Design the bar that links a stand's foot to the embroidery frame it carries. Measure from the hinge axis in the foot.

- **Foot:** 15 mm thick, with a central slot 6.5 wide and an M6 bolt across it. Its top is level, 12 above the axis. The slot's floor lies 14.25 from the axis, falls 10 degrees toward the heel and ends 19 behind the axis. The bolt's square neck can stand 0.35 into the slot from either side.
- **Swing:** 43 to 74 degrees above the foot, with a firm stop at each end.
- **Frame:** hangs on an M6 screw 348 away, with a second place 87 lower. The screw stands 24 out of a 26 square spacer; a 1.6 washer and 6 of thread must follow the bar.
- **Loads:** 5 N m held by friction at the hinge under about 1,000 N of clamp force; 20 N pushed rearward at the frame's pivot against the upper stop.

We need 6,000 a year, for both sides.

Friction on two faces has to hold 5 N m, so the lower end is a tongue in the foot's slot. The bar is beech strip, 24 x 15, routed with the grain lengthwise; the tongue is cut from each face and left 6.3 thick, with 0.2 of play.

A recess 13 across and 0.8 deep in each face clears the bolt's neck and moves the grip outward, where it has more lever.

The shoulders have two mitres. The 43 degree one lands on the foot as the front stop; the 74 degree one stays 0.2 clear. The rear stop is a slanted flat on the tongue's tail, 19.2 x 6.3. The push gives 20 N x 348 mm = 7 N m, which peaks near 8 MPa at the flat's tip; beech bears about 10 across the grain.

The top is half-round about the pivot hole. The thin tongue is the weak point under sideways load.

CAD program (OpenSCAD, mm):

```openscad
/* Upright. The hinge is the origin, and the top points to -x. The shoulders' front mitre and the tongue's tail are the leg's stops. */

$fn = 96;

STRIP_T = 15;  // planed strip of feet, uprights and side bars
EDGE_R = 2;  // the rounding of its edges
HOLE_D = 6.5;  // clearance for M6
FOOT_H = 34;
HINGE_H = 22;  // high enough for the knob to turn above the table
FLOOR_SLOPE = 10;
UPRIGHT_SPAN = 348;
UPRIGHT_W = 24;
SPARE_HOLE = 87;
LEAN = 43;  // angle of the shoulders' front mitre, and of the upright to the foot as it stands
RISE = 31;  // so much higher the tongue's tail lands flat on the fork's floor, while the frame is still well over the feet
TAIL = 2.5;  // the tongue's round end is centred so far past the hinge, and runs out in the tail's flat
TONGUE_T = 6.3;
SHOULDER_GAP = 0.2;  // the tongue has 0.2 of play until it is clamped
NECK_ROOM_D = 13;  // in the tongue: clears the longest DIN 603 neck, 4.6, and keeps the grip well out from the bolt
NECK_ROOM_DEPTH = 0.8;
FOOT_TOP = FOOT_H - HINGE_H;  // from the hinge
SHOULDER = FOOT_TOP + SHOULDER_GAP;
SHOULDER_T = (STRIP_T - TONGUE_T) / 2;
MITRES = [LEAN, LEAN + RISE];
TAIL_ANGLE = LEAN + RISE - FLOOR_SLOPE;  // of the tail's flat to the upright's length
TAIL_FLAT = UPRIGHT_W / 2 / tan(TAIL_ANGLE / 2);
UPRIGHT_HOLES = [[0, 0], [SPARE_HOLE - UPRIGHT_SPAN, 0], [-UPRIGHT_SPAN, 0]];

r = UPRIGHT_W / 2;
eps = 0.01;

// points of an arc of radius r about [x, 0]
function arc(x, start, end) =
    let (n = ceil(abs(end - start) * $fn / 360))
    [for (i = [0:n]) let (a = start + (end - start) * i / n) [x + r * cos(a), r * sin(a)]];

module outline() {
    polygon(concat(
        [[TAIL + TAIL_FLAT, r]],
        arc(TAIL, TAIL_ANGLE - 90, -90),
        arc(-UPRIGHT_SPAN, -90, -270)
    ));
}

// the outline is convex, so a hull of ever thicker and smaller slabs rounds its edges
module blank() {
    steps = $fn / 4;
    hull()
        for (i = [0:steps]) {
            a = 90 * i / steps;
            linear_extrude(height = STRIP_T - 2 * EDGE_R * (1 - sin(a)), center = true)
                offset(delta = -EDGE_R * (1 - cos(a)))
                    outline();
        }
}

module upright() {
    difference() {
        blank();

        for (p = UPRIGHT_HOLES)
            translate(p)
                cylinder(d = HOLE_D, h = 2 * STRIP_T, center = true);

        for (z = [TONGUE_T / 2, -STRIP_T / 2 - eps])  // both sides of the tongue
            for (mitre = MITRES)
                rotate(mitre)
                    translate([-2 * UPRIGHT_W, SHOULDER - 2 * UPRIGHT_W, z])
                        cube([4 * UPRIGHT_W, 2 * UPRIGHT_W, SHOULDER_T + eps]);

        for (z = [TONGUE_T / 2, -TONGUE_T / 2])
            translate([0, 0, z])
                cylinder(d = NECK_ROOM_D, h = 2 * NECK_ROOM_DEPTH, center = true);
    }
}

upright();
```
